An 80 kg patient lies on this part, with only a foam pad between. It closes the top of a flying stretcher's deck over live electronics and must come off for service. It rests on two rails 25 mm wide, 468 mm apart on centres, and on members across them; the largest open field is 345 x 443 mm. In the middle bay, 289 x 443 mm, a 24 V cable runs 1 mm below the sheet, and others start 4 mm below it. Round it is a well of 1,780 x 570 mm with 60 mm corners, about 2 mm narrower on each side toward the nose, and a sponge seal will bridge the gap. From the deck's centre, M4 threads lie in the rails at x = -790, -200, 270 and 790, and M8 threads for the patient's straps at -350, 45 and 505. We build 100 a year, and mass counts.

A sheet over open fields can be stiff or strong, and stiff costs mass. I let it sag a little under the pad and carry the patient as a stretched skin, so what it needs is a high yield, to come back flat. That points to 7075-T6, 1 mm thick. Clad sheet keeps its surface in the damp.

The sag needs room below. With about 2 kPa under the hips, a strip across the middle bay's 289 mm, held at both ends, sags by the cube root of 3 x 0.002 x 289^4 / (64 x 71,000 x 1), or about 2 mm. But no screw holds the sheet on the members. If the strip's ends creep in by only 0.1 mm together, it sags by nearly 4 mm, and a hard landing adds to that. The 24 V cable there is only 1 mm away and the next ones 4 mm, so I ask the wiring's designer to tie all cables in this bay down at least 10 mm below the sheet before the deck is closed. The 24 V cable now rises from the top of a battery 23 mm below the sheet, and at 6 mm thick, bent to three times that, it takes up 21 mm. It must therefore leave the battery by its side, and so must any other cable that lacks room for its bend.

It stays a flat laser-cut blank, since the rails and members below already give it shape. The outline is 1,766 x 556 mm with 53 mm corners, 7 mm inside the well all round and still about 5 mm inside at the nose. It therefore drops in past the welded frame's scatter, and the seal covers the gap. Once it is drilled, eight 4.5 mm holes hold it down along the rails. Six 8.4 mm holes let the strap screws pass straight into the frame, so a strap never pulls on the sheet.

Holes cut with the outline wouldn't allow for the frame's scatter, though. The M4 screws have 0.25 mm to spare all round and the M8 screws 0.2 mm, while the frame can be 1.5 mm out at each end, so some screws would miss their threads. The blank is therefore cut without its holes, and all fourteen are marked with pointed screws set in the threads of its own finished frame. It is then lifted out and drilled to 4.5 and 8.4 mm on a bench, so that no chips fall among the electronics. A spare panel needs the same. The model below is the blank before drilling, and the cables have yet to be moved.

The model, in FreeCAD:

```python
"""Bed panel, as the blank before drilling."""

import FreeCAD as App
import Part
from FreeCAD import Vector

WELL_L = 1780
WELL_W = 570
WELL_CORNER = 60
BED_T = 1
BED_GAP = 7

length = WELL_L - 2 * BED_GAP
width = WELL_W - 2 * BED_GAP

# no holes: all fourteen are marked from the panel's own frame, then drilled
panel = Part.makeBox(length, width, BED_T, Vector(-length / 2, -width / 2, 0))
corners = [e for e in panel.Edges if abs(e.BoundBox.ZLength - BED_T) < 1e-4]
panel = panel.makeFillet(WELL_CORNER - BED_GAP, corners)

result = panel
Part.show(result)
```
